Process gas enters a vacuum gauge through this body, which also carries the gauge's heated cell and passes its side loads to the port. Heights start at its lower end, where a 12.7 × 10.2 mm tube is welded on: a plate with a 16 mm hole surrounds it from 3 to 4.2 mm, two heated half bores of 15 mm grip it from 14.2 to 26.2 mm, and above them it must hold an 18 mm baffle, 0.61 mm thick with three ears reaching 25.8 mm diameter, across the gas path, and end at 30.7 mm in a rim of 28 × 26 mm for a welded lid, all inside a 41 mm sleeve. It sees corrosive gas at 100 °C, 2.6 bar absolute inside and 100 N sideways at 92.5 mm height; 3,000 are made a year, and each must be helium tight.

One piece of 316L, turned from bar, saves a weld between shank and chamber and resists the gas.

The lower end matches the tube, 12.7 × 10.2 mm, for a butt weld. It is the weakest section: 100 N × 92.5 mm/117 mm³ = 79 MPa, against about 170 MPa yield. From 3.3 mm up the shank is 15 mm, which suits the clamp and passes the plate with 0.5 mm to spare.

The chamber's floor is 1.5 mm thick and rests on the clamp, which warms it. Inside, a 22 mm room leaves a 2 mm ring for gas round the baffle. A ledge opens to 26 mm at 3 mm above the chamber's underside. It carries the ears and holds the baffle 1.5 mm off the floor.

Above the ledge the wall is 1 mm, the same as the lid's, so that both edges melt evenly.

The part in build123d (millimetres):

```python
"""Inlet body."""

from build123d import *

SHEET = 1.21
TUBE_D = 12.7
BORE_D = 10.2
BREAK = 0.3
WELD_Z = -3
SHANK_D, SHANK_Z = 15, 0.3
CHAMBER_D, CHAMBER_H, CHAMBER_FLOOR, ROOM_D, LEDGE_D, LEDGE_H = 28, 4.5, 1.5, 22, 26, 3
BLOCK_T = 12
PILLAR_L = 10
BLOCK_Z = SHEET + PILLAR_L
CHAMBER_Z = BLOCK_Z + BLOCK_T


def turned(*points):
    """The solid of a closed (r, z) outline."""
    with BuildPart() as body:
        with BuildSketch(Plane.XZ):
            Polygon(*points, align=None)
        revolve(axis=Axis.Z)
    return body.part


shank, step, floor = SHANK_D / 2, SHANK_Z - WELD_Z, CHAMBER_Z - WELD_Z

result = turned((BORE_D / 2, 0), (TUBE_D / 2, 0), (TUBE_D / 2, step), (shank - BREAK, step), (shank, step + BREAK), (shank, floor),
              (CHAMBER_D / 2, floor), (CHAMBER_D / 2, floor + CHAMBER_H), (LEDGE_D / 2, floor + CHAMBER_H), (LEDGE_D / 2, floor + LEDGE_H),
              (ROOM_D / 2, floor + LEDGE_H), (ROOM_D / 2, floor + CHAMBER_FLOOR), (BORE_D / 2, floor + CHAMBER_FLOOR))
```
